This gear drives a 2.1 t robot carriage along a straight-toothed rack.

- Rack: module 4, 20°, hardened, 40 wide. Heights below are from the rack's foot.
- Shaft: 55 mm, from height 1 to a 65 mm shoulder at height 43, with a key 16 wide and 36 long that stands 4 mm proud. The gearbox begins at height 51.
- The shaft's axis can be set between 58 and 62 mm from the rack's pitch line.
- Force at the teeth: 3.8 kN continuous, 10 kN peak, both ways. The gearbox gives at most 650 N m and 300 rpm.
- Carriage speed: at least 1.7 m/s.
- Oiled, but in abrasive dust.
- 40 a year.

Thirty teeth of module 4 give a pitch radius of 60 mm, the middle of the setting range. At 300 rpm the carriage runs at 1.89 m/s, and 10 kN needs 600 N m, inside the gearbox's limit.

The gear is 42 mm long, from shaft end to shoulder, so 39 mm of the rack's width is in mesh. At 10 kN the tooth root sees roughly 10,000/(39 × 4 × 0.36) = 180 MPa. The flanks see near 700 MPa of contact stress, and with dust about they need a hard skin. So it is 16MnCr5: turned, hobbed, broached, case-hardened and ground. The teeth are thinned by 0.15 mm, which leaves backlash to set by moving the gearbox.

The bore is 54.94, a press fit of 0.06 mm. At a friction of 0.12 it carries about 2 kN m, so reversals don't hammer the key, which is only a safeguard.

The part in build123d (millimetres):

```python
"""Track pinion. z = 0 is its lower face, 1 mm above the rack's foot; z points up, to the gearbox."""

import math
from typing import NamedTuple
from build123d import *

SEAL_LEAD_IN = 20  # degrees, DIN 3760
BACKLASH = 0.15  # what a hobbed tooth is thinned by
X, Y, Z = Vector(1, 0, 0), Vector(0, 1, 0), Vector(0, 0, 1)


class Turned(NamedTuple):
    """A stepped round piece along z from `start`: (diameter, end) for each step outside and inside."""
    start: float
    outside: list
    inside: list = []
    edge: float = 0.5
    cones: dict = {}  # (outside step, its end -1 or 1): the diameter from which a seal's lead-in rises


def face(origin, out, across=None):
    return Plane(origin, x_dir=across or (Y if abs(out.X) > 0.99 else X), z_dir=out)


def level(z, out=Z):
    return face((0, 0, z), out)


def polar(r, degrees):
    return r * math.cos(math.radians(degrees)), r * math.sin(math.radians(degrees))


def both(v):
    return -v, v


def spun(points, at=Plane.XY):
    """A solid of revolution about the normal of `at`, from (radius, height) corners."""
    with BuildPart() as part:
        with BuildSketch(Plane(at.origin, x_dir=at.x_dir, z_dir=-at.y_dir)):
            Polygon(*points, align=None)
        revolve(axis=Axis(at.origin, at.z_dir))
    return part.part.solid()


def block(x0, x1, y0, y1, z0, z1):
    return Solid.make_box(x1 - x0, y1 - y0, z1 - z0, Plane((x0, y0, z0)))


def stepped(start, steps, edge, side, cones={}):
    """Corners (radius, z) of a stepped outside (side 1) or inside (side -1), each free edge chamfered."""
    def bevel(k, end):
        d, near = steps[k][0], steps[k + end][0] if 0 <= k + end < len(steps) else steps[k][0] - side * 99
        if (k, end) in cones:
            return (rise := (d - cones[k, end]) / 2), rise / math.tan(math.radians(SEAL_LEAD_IN))
        return (edge, edge) if d and side * (d - near) > 2.5 * edge else (0, 0)

    points, z0 = [], start
    for k, (d, z1) in enumerate(steps):
        (low, low_run), (high, high_run) = bevel(k, -1), bevel(k, 1)
        points += [(d / 2 - side * low, z0)] + [(d / 2, z0 + low_run)] * bool(low) + [(d / 2, z1 - high_run)] * bool(high) + [(d / 2 - side * high, z1)]
        z0 = z1
    return points


def flank(module, teeth, backlash, points=5, tip=0, angle=20, shift=0):
    """(radius, half angle) up one involute flank; tip is the diameter at which it ends, if not the usual one."""
    r, lean = module * teeth / 2, math.radians(angle)
    base, roll = r * math.cos(lean), lambda a: math.tan(a) - a
    low, high = max(base, r + (shift - 1.25) * module), tip / 2 or r + module
    half = (module * (math.pi / 2 + 2 * shift * math.tan(lean)) - backlash) / (2 * r) + roll(lean)
    return [(q, math.degrees(half - roll(math.acos(base / q)))) for q in (low + (high - low) * k / (points - 1) for k in range(points))]


def gear_outline(module, teeth, backlash=BACKLASH, tip=0, angle=20, shift=0):
    """One tooth, on +x, patterned round the wheel."""
    up, root, step = flank(module, teeth, backlash, 3, tip, angle, shift), module * (teeth / 2 + shift - 1.25), 360 / teeth
    tooth = [Edge.make_three_point_arc(*[polar(r, side * a) for r, a in up]) for side in both(1)]
    tooth += [Edge.make_line(polar(root, side * up[0][1]), polar(up[0][0], side * up[0][1])) for side in both(1) if up[0][0] > root + 0.01]
    tooth += [Edge.make_three_point_arc(*[polar(up[-1][0], k * up[-1][1]) for k in (-1, 0, 1)]), Edge.make_three_point_arc(*[polar(root, a) for a in (up[0][1], step / 2, step - up[0][1])])]
    return Face(Wire([edge.rotate(Axis.Z, k * step) for k in range(teeth) for edge in tooth]))


KEYS = {15: (5, 3, 2), 20: (6, 3.5, 2.5), 24: (8, 4, 3), 25: (6, 2.5, 1.5), 30: (6, 2.5, 1.5), 32: (10, 5, 3), 40: (6, 2.5, 1.5), 55: (16, 6, 4)}


def keyway_top(d):
    return d / 2 + KEYS[d][2] + 0.3


def keyed_step(t):
    """Shaft size, start and end of the keyway in the last step of a bore."""
    return round(t.inside[-1][0]), t.inside[-2][1] if t.inside[1:] else t.start, t.inside[-1][1]


def hub_keyway(d, z0, z1):
    add(block(0, keyway_top(d), *both(KEYS[d][0] / 2), z0, z1), mode=Mode.SUBTRACT)


RACK_MODULE = 4
PINION_TEETH = 30
TRACK_PINION = Turned(0, [(RACK_MODULE * (PINION_TEETH + 2), 42)], [(54.94, 42)])
TRACK_PINION_KEYWAY = keyed_step(TRACK_PINION)


def rim_of(blank):
    """Start and end of the largest step."""
    k = blank.outside.index(max(blank.outside))
    return blank.outside[k - 1][1] if k else blank.start, blank.outside[k][1]


def toothed(blank, module, teeth):
    """A turned blank whose largest step is cut into teeth."""
    (z0, z1), corners = rim_of(blank), stepped(blank.start, blank.outside, blank.edge, 1, blank.cones)
    rim = [k for k, (r, _) in enumerate(corners) if r > module * teeth / 2]
    with BuildPart() as gear:
        extrude(level(z0) * gear_outline(module, teeth), z1 - z0, dir=Z, clean=False)
        for hub in filter(None, (corners[:rim[0]], corners[rim[-1] + 1:])):
            add(spun([(0, hub[0][1]), *hub, (0, hub[-1][1])]), clean=False)
        add(spun([(0, blank.start), *stepped(blank.start, blank.inside, blank.edge, -1), (0, blank.inside[-1][1])]), mode=Mode.SUBTRACT, clean=False)
    return gear.part


with BuildPart() as pinion:
    add(toothed(TRACK_PINION, RACK_MODULE, PINION_TEETH))
    hub_keyway(*TRACK_PINION_KEYWAY)

result = pinion.part
```
